We need a horizontal rail between the front and rear posts of a machine hood. There are two on each side, at different heights, and I would like one piece to serve all four places: 160 a year.

Origin: middle of the rail, y toward the rear. The posts are 50 mm square tube and their facing sides are 1,670 apart.

A 1.5 mm side panel lies against the outer face and is fixed with M5 screws at y = -560, 0 and 560. On the upper rails a 2 mm roof sheet lies on top, with M5 screws at y = -655 and -545. A cross rail meets the upper rails' inner face at y = -735 and brings about 200 N.

The panels must come off again for service.

Matching the posts keeps all faces flush for the panels, so this is 50 x 50 x 3 mm S235 tube, sawn to 1,670 mm and welded between them. The cross rail's 200 N comes in only 100 mm from a post and hardly bends it.

A 3 mm wall is too thin for a lasting M5 thread. The panel positions therefore get 7.1 mm holes for rivet nuts, with a 7.9 mm countersunk mouth so that the nuts' heads lie flush under the sheet.

To serve both sides the rail is turned end for end, which swaps front and rear. The roof holes are therefore drilled at both ends, at ±655 and ±545; only the front pair on the upper rails is used. The three side holes are symmetrical anyway.

There is also a 4.5 mm vent hole underneath.

The model, in OpenSCAD:

```openscad
// Side rail.

$fn = 96;

HOOD_Y = 980;
HOOD_REAR = 2770;
HOOD_TUBE = 50;
HOOD_WALL = 3;
POST_YS = [HOOD_Y + 45, HOOD_REAR - HOOD_TUBE / 2];
ROOF_SCREW_YS = [1230, 1340];
RIVET_NUT = [7.1, 7.9];  // M5, reduced head: hole, head
VENT_D = 4.5;  // lets the air out of closed tubes in welding
SIDES = [-1, 1];

SIDE_RAIL_Y = (POST_YS[0] + POST_YS[1]) / 2;
SIDE_RAIL_LENGTH = POST_YS[1] - POST_YS[0] - HOOD_TUBE;
SIDE_RAIL_SCREWS = row(560, 3);

eps = 0.01;

function row(pitch, count) = [for (k = [0 : count - 1]) pitch * (k - (count - 1) / 2)];

// Hole down from z = 0, through one wall.
module hole(d) {
    translate([0, 0, -HOOD_WALL - 1])
        cylinder(d = d, h = HOOD_WALL + 1 + eps);
}

// Takes a rivet nut, its head flush in a 90 degree chamfer.
module rivet_hole() {
    d = RIVET_NUT[0];
    mouth = RIVET_NUT[1];
    chamfer = (mouth - d) / 2;
    hole(d);
    translate([0, 0, -chamfer])
        cylinder(r1 = d / 2, r2 = mouth / 2 + eps, h = chamfer + eps);
}

module rounded_square(size, r) {
    offset(r = r)
        square(size - 2 * r, center = true);
}

// EN 10219 tube about the origin, along y.
module tube(size, length, wall) {
    rotate([90, 0, 0])
        linear_extrude(height = length, center = true)
            difference() {
                rounded_square(size, 2 * wall);
                rounded_square(size - 2 * wall, wall);
            }
}

difference() {
    tube(HOOD_TUBE, SIDE_RAIL_LENGTH, HOOD_WALL);

    for (y = SIDE_RAIL_SCREWS)
        translate([HOOD_TUBE / 2, y, 0])
            rotate([0, 90, 0])
                rivet_hole();

    for (side = SIDES, y = ROOF_SCREW_YS)
        translate([0, side * (SIDE_RAIL_Y - y), HOOD_TUBE / 2])
            rivet_hole();

    translate([0, 0, -HOOD_TUBE / 2])
        rotate([180, 0, 0])
            hole(VENT_D);
}
```
